In a show robot's right arm, one drive turns the forearm about the arm's length and a second bends the elbow; this part hangs the second from the first. From the elbow axis's middle (x to the robot's left, y back, z up), the upper drive's output faces down at y = 23, z = 37.5, with a Ø30 pilot, six M4 threads on a 22 mm circle, a 3 mm dowel at radius 12 toward −x and a bearing shim at z = 39.5 to press on, inside a fixed opening that is Ø40 from its underside at z = 33 up to z = 37, and Ø37 from there to the shim. The elbow drive is Ø57 and 57 long on the x axis, its face at x = −26.5 looking to −x, with six M3 threads on a 49 mm circle; a Ø39 hub turns in front of it, and the forearm begins at x = −32.5. Either drive gives 22 N m at peak; 100 a year.

The two drives stand at right angles with little room between them, so a single piece milled from 7075-T6 joins them.

A Ø39 boss goes up through the Ø40 opening to the output. From z = 36.5 it is only Ø34, so that it passes the Ø37 opening with 1.5 mm all round, and presses the shim. Its six M4 screws have their seats 4 mm below the output's face, in deep counterbores that are reached from below before the elbow drive goes in.

Under the boss a saddle leads out to a 4 mm plate. The saddle's top is 1.5 mm below the fixed part above, and the plate ends 2 mm short of the forearm. The plate has a Ø40 opening for the turning hub and six countersunk M3 holes. At peak each of those screws passes on 22 N m / (6 × 24.5 mm) = 150 N.

The saddle's underside is bored Ø57.2, so it lies close round the drive's body with 0.1 mm of play.

The model, in build123d:

```python
"""Right elbow carrier."""

import functools
from types import SimpleNamespace
from build123d import *

UPPER_ARM = 136
ELBOW_AHEAD = 23  # of the upper drive's axis, so that the forearm folds past the fixed part above
CLEAR = {2: 2.2, 2.5: 2.9, 3: 3.4, 4: 4.5, 5: 5.5}
COUNTERBORE = {3: 6, 4: 7.5, 5: 9.5}
SUNK_HEAD = 2.24  # ISO 10642 head, in diameters
LEAD_IN = 0.4


def drive_size(name, od, stack, winding, gap, rim, rotor_bore, pilot, out_pcd, boss, torque, peak, rpm, gears_bear, grams):
    return SimpleNamespace(**locals(), case=name, longer=0, stator=od - 7, race=pilot + 11, mount_pcd=od - 8, cover_pcd=od - 3.8, seam_pcd=od - 3.5, stack_back=WINDING_BACK + (winding - stack) / 2)


RETAINER = -2.5
FLANGE_FACE = -0.5
WINDING_BACK = -46.5
DOWEL_D = 3
PLATE = 4
OUT_SEAT = 3.5
CUP_PLAY, PILOT_PLAY = 0.2, 0.1
SMALL = drive_size("Small", 57, 14, 22, 35, 1.6, 26, 30, 22, 39, 0.42, 1.2, 3800, (15, 40), (112, 49, 42, 57))
SMALL_CUP = (SMALL.od + CUP_PLAY) / 2
YOKE_END = -103
YAW_FACE = YOKE_END + PLATE
FORK_GAP = 32.5
HUB_TOP = 6
HINGE_FACE = FORK_GAP - HUB_TOP
X, Y, Z = Vector(1, 0, 0), Vector(0, 1, 0), Vector(0, 0, 1)
CUT = Mode.SUBTRACT


def frame(origin, z, y):
    return Plane(origin, x_dir=Vector(y).cross(Vector(z)), z_dir=z).location


def ring(pcd, count, start=0, z=0):
    return [Rot(0, 0, start + k * 360 / count) * Pos(pcd / 2, 0, z) for k in range(count)]


def side(x):
    """The plane at x: y right, z up; it extrudes toward +x."""
    return Plane.YZ.offset(x)


def outline(*points, mode=Mode.ADD):
    turn = sum(a[0] * b[1] - a[1] * b[0] for a, b in zip(points, points[1:] + points[:1]))
    Polygon(*(points if turn > 0 else points[::-1]), align=None, mode=mode)


def slab(x0, x1, y0, y1, z0, z1, mode=Mode.ADD):
    with Locations(((x0 + x1) / 2, (y0 + y1) / 2, (z0 + z1) / 2)):
        Box(abs(x1 - x0), abs(y1 - y0), abs(z1 - z0), mode=mode)


def rod(d, z0, z1, mode=Mode.ADD):
    with Locations((0, 0, (z0 + z1) / 2)):
        Cylinder(d / 2, abs(z1 - z0), mode=mode)


def turned(*corners, edge=LEAD_IN, mode=Mode.ADD):
    """Revolves (diameter, z) corners about z; outside corners get a lead-in where there is room."""
    points, cut = [Vector(d / 2, z) for d, z in dict.fromkeys(corners)], []
    if sum(a.cross(b).Z for a, b in zip(points, points[1:] + points[:1])) < 0:
        points.reverse()
    for a, p, b in zip(points[-1:] + points, points, points[1:] + points[:1]):
        u, v = (a - p).normalized(), (b - p).normalized()
        sharp = edge and p.X > 0 and v.cross(u).Z > 0.99 and min((a - p).length, (b - p).length) >= 2.5 * edge
        cut += [p + u * edge, p + v * edge] if sharp else [p]
    with BuildPart() as solid:
        with BuildSketch(Plane.XZ):
            Polygon(*((p.X, p.Y) for p in cut), align=None)
        revolve(axis=Axis.Z)
    add(solid.part, mode=mode)


def hollow(*steps):
    """Cuts a round hole of (diameter, z) steps."""
    turned((0, steps[0][1]), *steps, (0, steps[-1][1]), edge=0, mode=CUT)


def seat(d, depth):
    """A bore from z = 0 down, with its lead-in."""
    hollow((d + 2 * LEAD_IN, 0), (d, -LEAD_IN), (d, -depth))


def countersunk(d, depth):
    hollow((SUNK_HEAD * d, 0), (CLEAR[d], (CLEAR[d] - SUNK_HEAD * d) / 2), (CLEAR[d], -depth))


def counterbored(d, top, seat_z, bottom):
    hollow((COUNTERBORE[d], top), (COUNTERBORE[d], seat_z), (CLEAR[d], seat_z), (CLEAR[d], bottom))


def mount_holes(size, plate=PLATE, opening=None):
    """In a drive's frame: the opening for its output and the six screws of its front face."""
    rod(opening or size.boss + 1, 0, plate, CUT)
    with Locations(*ring(size.mount_pcd, 6, 30, plate)):
        countersunk(3, plate)


def output_boss(size, top, d=None):
    """In a drive's frame: the driven link's boss, whose rim clamps the output bearing's inner ring through its shim."""
    rim, d = size.pilot + 4, d or size.boss
    steps = [(rim, 0.5), (d, 0.5)] if d != rim else []
    turned((0, RETAINER), (rim - 2 * LEAD_IN, RETAINER), (rim, RETAINER + LEAD_IN), *steps, (d, top), (0, top), edge=0)


def output_screws(size, top, seat_z, bottom=FLANGE_FACE):
    with Locations(*ring(size.out_pcd, 6)):
        counterbored(4, top, seat_z, bottom) if top > seat_z else rod(CLEAR[4], bottom, top, CUT)


def output_holes(size, top, seat_z=OUT_SEAT):
    """In a drive's frame: pilot recess, six screws and the dowel that clocks the link."""
    with Locations(frame((0, 0, RETAINER), -Z, Y)):
        seat(size.pilot + PILOT_PLAY, FLANGE_FACE - RETAINER)
    output_screws(size, top, seat_z)
    with Locations((0, size.out_pcd / 2 + 1, 0)):
        rod(DOWEL_D + 0.1, FLANGE_FACE, 3, CUT)


ARM_YAW_OUTPUT = frame((0, ELBOW_AHEAD, UPPER_ARM + YAW_FACE), -Z, X)
HINGE_DRIVE = frame((HINGE_FACE, 0, 0), X, Y)


@functools.cache
def make_left_elbow_carrier():
    near, far = ELBOW_AHEAD - SMALL.boss / 2, ELBOW_AHEAD + SMALL.boss / 2
    low, top = 15, UPPER_ARM + YOKE_END - 1.5
    with BuildPart() as part:
        with Locations(ARM_YAW_OUTPUT):
            output_boss(SMALL, UPPER_ARM + YAW_FACE - low)
        slab(0, HINGE_FACE, near, far, low, top)  # the saddle that reaches the drive's front face
        with Locations(HINGE_DRIVE):
            rod(2 * SMALL_CUP, -80, 0, CUT)
        with BuildSketch(side(HINGE_FACE)):
            Circle(SMALL_CUP)
            outline((-10, 26.5), (near, top), (far, top), (far, low), (24.5, -14))
        extrude(amount=PLATE)
        with Locations(HINGE_DRIVE):
            mount_holes(SMALL)
        with Locations(ARM_YAW_OUTPUT):
            output_holes(SMALL, UPPER_ARM + YAW_FACE - low)
    return part.part


left = make_left_elbow_carrier()

with BuildPart() as right:
    add(left)
    mirror(about=Plane.YZ, mode=Mode.REPLACE)

result = right.part
```
